Under the frame plate of a tiny quadcopter, a soft-cased lithium cell is strapped against the plate, where screw heads could dent it. Four identical pads are to keep it off them.

- Datum: the plate's flat underside. Screw heads stand 0.6 mm below it.
- The front pair sits on strips 3.5 mm wide, between a window and the plate's edge.
- The rear pair has 3.75 x 6.8 mm each, between a pull tab and a screw head across, and between a slot and the plate's edge lengthways.
- Worst load: a flat landing on the cell, 100 N over the four.
- The cell should not slide along the craft.
- Must stay on the plate through repeated battery changes.
- 40,000 a year, at very low cost.

The cell must stay clear of the screw heads even in the worst landing, so the pad is solid rubber and not foam. EPDM of about 70 Shore A also grips the cell's wrapping.

At 1.5 mm thick it stands 0.9 mm above the heads. Four pads have about 69 mm² together, so 100 N gives 1.5 MPa. With a modulus near 11 MPa for a pad of this shape, that squeezes it by about 0.2 mm and leaves 0.7 mm.

The outline is 3 x 6 mm, which fits both places with little to spare, so a single part serves front and rear. Corners of 1 mm radius are less likely to peel when a cell slides over them.

It is cut from self-adhesive strip on a steel-rule die, the cheapest way to make a flat part in this number, and needs no fastener.

The model, in OpenSCAD:

```openscad
// Battery pad. z = 0 is its face against the cell; the plate's underside lies at z = 1.5.

$fn = 96;

pad_size = [3, 6];
pad_corner = 1;
pad_t = 1.5;

linear_extrude(pad_t)
    offset(r = pad_corner)
        square([pad_size.x - 2 * pad_corner, pad_size.y - 2 * pad_corner], center = true);
```
